Inside the box beam of a demolition machine's carrier, a cross wall must keep the section square where a 600 mm round pedestal stands on the roof. The space is 570 mm wide between the side walls and 240 mm high from floor to roof. A load on the arm twists the beam with up to 50 kN m, about half of it toward each end. Up to ten hydraulic hoses run lengthwise through the wall, within 140 mm of the centreline and between 120 and 180 mm above the floor. Every machine has one ahead of the pedestal's centre and one behind it, so 160 are needed a year.

A solid wall would be stiffest, but the hoses need a way through. I therefore make a closed frame: a plate of 570 × 240 mm that fills the box, with a window of 430 × 150 mm.

The frame is 70 mm wide at the sides and 45 mm above and below. The window's top is 195 mm above the floor, which leaves 15 mm over the highest hose. An open frame that is pushed out of square bends most at its corners, so those have a radius of 50 mm.

The material is 15 mm S355, which welds readily to roof and side walls. Laser cutting gives the straight edges that set the side walls parallel during welding. The piece is flat and symmetrical, so it can't be fitted the wrong way round.

The model, in CadQuery:

```python
"""Spine diaphragm, drawn flat: x runs across the box from its centreline, y upward. The box's floor is at y = 300, its roof at y = 540."""

import cadquery as cq

SPINE_HALF = 300
SPINE_T = 15
SPINE_LOW = 300
SPINE_TOP = 540

window = (
    cq.Workplane("XY", origin=(0, (345 + 495) / 2, 0))
    .rect(2 * 215, 495 - 345)
    .extrude(SPINE_T)
    .edges("|Z")
    .fillet(50)
)

plate = (
    cq.Workplane("XY", origin=(0, (SPINE_LOW + SPINE_TOP) / 2, 0))
    .rect(2 * (SPINE_HALF - SPINE_T), SPINE_TOP - SPINE_LOW)
    .extrude(SPINE_T)
    .cut(window)
)

result = plate
```
